Background: a robot's turret turns a little more than a full circle. At each end of its travel, this block on the turret's underside runs against a swinging steel bar on the base. Heights are measured down from that underside.

- Seat in the turret: 140 mm long along the motion, 70 mm wide and 20 mm deep, with 10 mm corner radii. It is centred 259 mm from the turning axis and partly open at the turret's rim. Two 17.5 mm holes enter its ceiling, 54 mm either side of centre.
- Bar: 234 to 274 mm from the axis. Upright, it ends 6 mm down. When stopped, it leans 20 degrees away from the block.
- Keep clear: a flange of 228 mm radius inward, and the base 90 mm down.
- Blow: up to 116 kN sideways, from either side, as the bar bends over. It also presses the block up into its seat.
- One per robot, 3,000 a year.

The bar ends up leaning 20 degrees, so the block is a wedge with 20 degree flanks to match its slope, the same for both directions. At the stop the turret stands about 6 degrees past the bar, so a flank meets the bar's outer edge first, and a hard blow dents both there. It reaches 72 mm down, which leaves 18 mm above the base. It is 20 mm wide at the tip and 72 mm at the root.

The sideways part of the blow, 116 kN about 70 mm below the turret, bends the root: 116,000 × 70 / 43,700 = 186 MPa. S355 carries that. The profile is plasma-cut from 50 mm plate, which also covers the bar's full 40 mm.

The foot is 139.9 mm long and let into the seat. The seat's ends take the blow, and the two M16 screws only the tilt. Their threads run through the 20 mm foot. The foot's top and ends are milled, since the ends must fit closely. At 50 mm thick it clears the seat's corner radii.

The model, in CadQuery:

```python
"""Stop dog. Its foot is let into the turret, so that the ends of the seat take the blow and the two screws only its tilt.
The z axis is the turning axis and points up, x runs along the motion, and the turret's underside is at z = 300"""

import math
import cadquery as cq

PILOT = 0.05  # gap at each end of the foot in its seat
STOPPER_LEAN = 20
TABLE_LOW = 300

# a wedge whose flanks have the slope of the leaning bar, the stopper
DOG_Y = 259
DOG_THICK = 50
DOG_TIP = 228
DOG_HALF = 10
DOG_FOOT = 70
DOG_SUNK = 20
DOG_SCREW = 54
DOG_SCREWS = [(side * DOG_SCREW, 0) for side in (-1, 1)]
DOG_TOP = TABLE_LOW + DOG_SUNK

root = DOG_HALF + (TABLE_LOW - DOG_TIP) * math.tan(math.radians(STOPPER_LEAN))
foot = DOG_FOOT - PILOT

dog_blank = (
    cq.Workplane("XZ", origin=(0, DOG_Y, 0))
    .polyline([
        (DOG_HALF, DOG_TIP),
        (root, TABLE_LOW),
        (foot, TABLE_LOW),
        (foot, DOG_TOP),
        (-foot, DOG_TOP),
        (-foot, TABLE_LOW),
        (-root, TABLE_LOW),
        (-DOG_HALF, DOG_TIP),
    ])
    .close()
    .extrude(DOG_THICK / 2, both=True)
)

root_corners = cq.selectors.BoxSelector(
    (-root - 1, DOG_Y - DOG_THICK, TABLE_LOW - 1),
    (root + 1, DOG_Y + DOG_THICK, TABLE_LOW + 1),
)
dog_blank = dog_blank.edges("|Y").edges(root_corners).fillet(5)
dog_blank = dog_blank.faces("<Z").edges("|Y").fillet(4)

# M16 threads through the foot
result = (
    dog_blank.faces(">Z")
    .workplane(origin=(0, DOG_Y, DOG_TOP))
    .pushPoints(DOG_SCREWS)
    .hole(16)
)
```
